The pipette needs a ring round the top of its pistol grip. It hides two housing screws, and it gives the grip a rest that hangs on the user's hand, so that the 250 g instrument (2.5 N) need not be squeezed all day.

It sits in a recess 14.2 mm tall with level edges, while the handle leans 19.5° forward. On the half with the screws the recess runs up to the neck, and is 14.8 mm tall. The recess is 0.9 mm deep. Its floor is 27.2 mm wide with flat flanks and a round back. At each front corner the floor steps in by a further 1.6 mm, which leaves a ledge that faces forward, 38.2 mm ahead of the back of the floor, measured square to the handle. The front between these corners stays clear. The ring goes on from behind after the housing is screwed together, and must come off again for service. It is wiped with 70% ethanol and has to survive a 1 m drop. Make 3,000 a year.

Because the ring must come off for service and cover the screws, it carries none of its own. It is a C, open at the front, whose ends turn in as square hooks. They catch the forward-facing ledges by about 1.4 mm a side.

The band is about 1.4 mm thick: 0.9 mm fills the recess and the rest stands proud. To pass the handle each arm spreads as much. Taken as a 25 mm cantilever, that strains it by 1.5 x 1.4 x 1.4 / 25² = 0.5%, which PC-ABS takes repeatedly. Injection moulding gives hooks, band and horn in one piece.

The horn grows out of the back in a smooth curve, from nothing just above the lower edge to 15.9 mm at the top, so its underside lies on the hand. It is hollowed from inside and has a 1.7 mm roof, since a solid lump behind a 1.4 mm band would sink. The hollow is 23 mm wide and can hardly be wider, as its core is drawn out between the hooks, which stand 24.2 mm apart. Round it, a horn as wide as the 30 mm band would have flanks at least 3.5 mm thick, and these would sink too. So the horn's flanks stand in from the band's by 2 mm a side, which leaves them about 1.6 mm thick. The hollow also follows the curve of the horn's back and underside, and leaves 1.5 to 2 mm there; a plainer one that stopped short under the roof would leave about 3 mm. The outer upper edges of band and horn are rounded by 0.8 mm, and the horn's top lies 0.4 mm below the band's. The ring is 13.95 mm tall, which leaves 0.25 mm in the recess, and 0.85 mm on the half with the screws.

The part in build123d (millimetres):

```python
"""Rest ring, drawn at its place on the pipette: x runs back from the toe of the foot, y up from its sole, z across."""

from math import cos, radians, sin, tan
from build123d import *

DRAFT = 0.7
LEAN = 19.5
THROAT_X = 78.5
KINK = 44
DEPTH = 41
HALF = 14.5
BOW = 4.5
CORNER = 2
RING_FROM, RING_TO, RING_DEEP, RING_NOTCH, RING_STEP = 118.6, 132.8, 0.9, 12, 1.9  # recess for the clip-on ring; it steps down to a notch at each front corner
RING_PROUD, RING_ROUND, HORN = 0.5, 0.8, (-0.8, 1.7, 5.2, 9.7, 13.9, 15.8, 15.9)  # the ring's horn rests on the hand: its reach behind the band, at even steps up the ring; it starts inside the band
HORN_INSET, HORN_EDGE = 2, 0.4  # the horn's flanks stand in from the band's, to keep them thin; it starts and ends a little inside the band's edges


def frame(x, y, angle):
    return Plane((x, y, 0), x_dir=(cos(radians(angle)), sin(radians(angle)), 0), z_dir=(0, 0, 1))


FOOT = Plane.XY
HANDLE = frame(THROAT_X, KINK, LEAN)
TAPER = tan(radians(DRAFT))


def level(y, plane=FOOT, x=0):
    """A plane square to the y axis of another."""
    return Plane(plane.from_local_coords((x, y, 0)), x_dir=plane.x_dir, z_dir=plane.y_dir)


def facing(x):
    """A plane along the handle, x behind the throat."""
    return Plane(HANDLE.from_local_coords((x, 0, 0)), x_dir=HANDLE.y_dir, z_dir=HANDLE.x_dir)


def prism(points, z0, z1, taper=0, plane=FOOT):
    """A polygon, or a rectangle by two corners, from z0 to z1; it narrows by taper."""
    if len(points) == 4 and not isinstance(points[0], (tuple, Vector)):
        x0, y0, x1, y1 = points
        points = [(x0, y0), (x1, y0), (x1, y1), (x0, y1)]
    with BuildPart() as body:
        with BuildSketch(plane.offset(z0)):
            Polygon(*points, align=None)
        extrude(amount=abs(z1 - z0), dir=plane.z_dir * (z1 - z0), taper=taper)
    return body.part


def lofted(rows, whole=True, ruled=True):
    """A body, or its half on the +z side, through level D-shaped sections (y, front, crown, back, half width, depth of the round back, corner radius)."""
    with BuildPart() as body:
        for y, front, crown, back, half, deep, corner in rows:
            with BuildSketch(level(y)) as section:
                with BuildLine():
                    Line((front + crown, -half), (back - deep, -half))
                    EllipticalCenterArc((back - deep, 0), deep, half, start_angle=-90, arc_size=180 if whole else 90)
                    if whole:
                        Line((back - deep, half), (front + crown, half))
                        ThreePointArc((front + crown, half), (front, 0), (front + crown, -half))
                    else:
                        Line((back, 0), (front, 0))
                        TangentArc((front, 0), (front + crown, -half), tangent=(0, -1))
                make_face()
                if corner:
                    fillet(section.vertices().filter_by(lambda v: abs(v.X - front - crown) < 0.001), corner)
        loft(ruled=ruled)
    return body.part


def handle_row(y, w=0, horn=0):
    throat, slant = THROAT_X - (y - KINK) * tan(radians(LEAN)), cos(radians(LEAN))
    return y, throat - BOW + w / slant, BOW + CORNER - 0.6 * w, throat + horn + (DEPTH - w) / slant, HALF - w, HALF - w, max(1.5 - w, 0.6)


RING_EDGES = (RING_FROM + 0.1, RING_TO - 0.15)


def ring_room():
    """The inside of the ring, open between its hooks."""
    low, high = RING_EDGES
    with BuildPart() as room:
        add(lofted([handle_row(low - 1, RING_DEEP - 0.02), handle_row(high + 1, RING_DEEP - 0.2)]))
        add(prism((RING_STEP, -20, 60, 20), 60, 100, -0.55, level(0, HANDLE)), mode=Mode.INTERSECT)
        add(prism((-8, -RING_NOTCH - 0.1, 10, RING_NOTCH + 0.1), 74, 100, -0.55, level(0, HANDLE)))
    return room.part


def horn_body():
    """The horn before it is cored, narrower than the band that it grows from."""
    low, high = RING_EDGES
    start, step, inset = low + HORN_EDGE, (high - low - 2 * HORN_EDGE) / (len(HORN) - 1), HORN_INSET / cos(radians(LEAN))
    rows = [handle_row(start + i * step, HORN_INSET - RING_PROUD - i * step * TAPER, reach + inset) for i, reach in enumerate(HORN)]
    with BuildPart() as body:
        add(lofted(rows, ruled=False).split(facing(DEPTH / 2)))
        fillet(body.faces().sort_by(Axis.Y)[-1].edges().sort_by(Axis.X)[1:], RING_ROUND)
    return body.part


def horn_pocket():
    """Cores the horn from inside, and leaves walls of 1.5 to 2 mm."""
    low, high = RING_EDGES
    rows = [handle_row(y, 3, reach) for y, reach in ((low, 0), (low + 4.5, 5.5), (low + 9, 14.4), (low + 10.7, 17.2), (high - HORN_EDGE - 1.7, 18.1))]
    return lofted(rows).split(facing(DEPTH - 9))


low, high = RING_EDGES
with BuildPart() as ring:
    add(lofted([handle_row(y, -RING_PROUD - (y - low) * TAPER) for y in RING_EDGES]))
    fillet(ring.faces().sort_by(Axis.Y)[-1].edges(), RING_ROUND)
    add(horn_body())
    add([ring_room(), horn_pocket()], mode=Mode.SUBTRACT)

result = ring.part
```
